The sheet steel deck of a coating machine has a long free edge between the stone table and the lane in which the gantry runs, and one piece has to support it there. Its top is level with the deck's underside, 113 mm above the bed; it stands on four posts with M3 threads at y ±110 and ±340 mm from its middle and takes M4 deck screws at y ±81. The stone ends 9 mm from its centre line on one side and a bellows guide begins 6 mm from it on the other, cover rims close the way at y ±362, sensor brackets below rise 53 mm from the bed, and a user may lean on the deck with 200 N; solvent may splash it, and 60 a year are built.

There is hardly any width here but plenty of height, so the bar stands on edge: 8 mm wide, 40 mm high and 720 mm long. It keeps 2 mm to the bellows guide, 5 mm to the stone and 2 mm to the rim at each end. Its underside is 73 mm above the bed, 20 mm over the sensor brackets.

On edge it is also stiff. With 200 N in the middle of its longest span, 230 mm, it bends 200 x 230³ / (48 x 69,000 x 8 x 40³ / 12) = 0.02 mm.

The M3 screws to the posts go down through the bar. Their heads lie 19 mm deep in 6 mm holes, so the deck rests on a plain edge and a 30 mm screw still reaches 9 mm into the post. In 8 mm of width such a hole leaves 1 mm of wall on each side, which is why I don't use a larger screw there.

The bar is sawn from 6061 flat bar, then drilled and tapped on edge.

The part in FreeCAD (millimetres):

```python
"""Deck bearer."""

import math

import FreeCAD as App
import Part
from FreeCAD import Vector

DOWN = Vector(0, 0, -1)
RIM_Z = 348
DECK_T = 2
DECK_EDGE_Y = 81
GAS_PORT_D = 9.73
BEARER_SINK = 6
BEARER_X, BEARER, BEARER_POST_Y = 67, (8, 720, 40), (-340, -110, 110, 340)
PORT_D = 6.35
PITCH = {2.5: 0.45, 3: 0.5, 4: 0.7, 5: 0.8, 6: 1, 8: 1.25}
TAP_DRILL = {2.5: 2.05, 3: 2.5, 4: 3.3, 5: 4.2, 6: 5, 8: 6.8, PORT_D: 5.5, GAS_PORT_D: 8.8}
CLEARANCE = {2.5: 2.9, 3: 3.4, 4: 4.5, 5: 5.5, 6: 6.6, 8: 9}


class Bolts:
    def __init__(self, m, length, way, grip, seats):
        self.m = m
        self.length = length
        self.way = way
        self.grip = grip
        self.seats = seats


def grid(xs, ys, zs):
    xs, ys, zs = (v if isinstance(v, (list, tuple)) else [v] for v in (xs, ys, zs))
    return [Vector(x, y, z) for x in xs for y in ys for z in zs]


def pair(middle, offset):
    return [middle - offset, middle + offset]


DECK_TOP = RIM_Z + DECK_T
DECK_EDGE_BOLTS = Bolts(4, 8, DOWN, DECK_T, grid(BEARER_X, pair(0, DECK_EDGE_Y), DECK_TOP))
BEARER_BOLTS = Bolts(3, 30, DOWN, 21, grid(BEARER_X, BEARER_POST_Y, RIM_Z - BEARER[2] + 21))
BEARER_AT = Vector(BEARER_X, 0, RIM_Z)


def local(points, origin):
    return [p - origin for p in points]


def drill(shape, points, way, d, depth):
    return shape.cut([Part.makeCylinder(d / 2, depth, p, way) for p in points])


def tap(shape, points, way, m, depth):
    """Tapped holes, with the core drilled two pitches deeper."""
    shape = drill(shape, points, way, m, depth)
    return drill(shape, points, way, TAP_DRILL[m], depth + 2 * PITCH[m])


def thread_mouths(bolts, origin):
    return [p + bolts.way * bolts.grip for p in local(bolts.seats, origin)]


def thread_depth(bolts):
    return math.ceil(bolts.length - bolts.grip + 1.5 * PITCH[bolts.m])


def tap_for(shape, bolts, origin):
    return tap(shape, thread_mouths(bolts, origin), bolts.way, bolts.m, thread_depth(bolts))


def clear_for(shape, bolts, origin):
    return drill(shape, local(bolts.seats, origin), bolts.way, CLEARANCE[bolts.m], bolts.grip)


bar = Part.makeBox(*BEARER, Vector(-BEARER[0] / 2, -BEARER[1] / 2, -BEARER[2]))
bar = clear_for(bar, BEARER_BOLTS, BEARER_AT)
bar = drill(bar, grid(0, BEARER_POST_Y, 0), DOWN, BEARER_SINK, BEARER[2] - BEARER_BOLTS.grip)
bar = tap_for(bar, DECK_EDGE_BOLTS, BEARER_AT)

result = bar
Part.show(result)
```
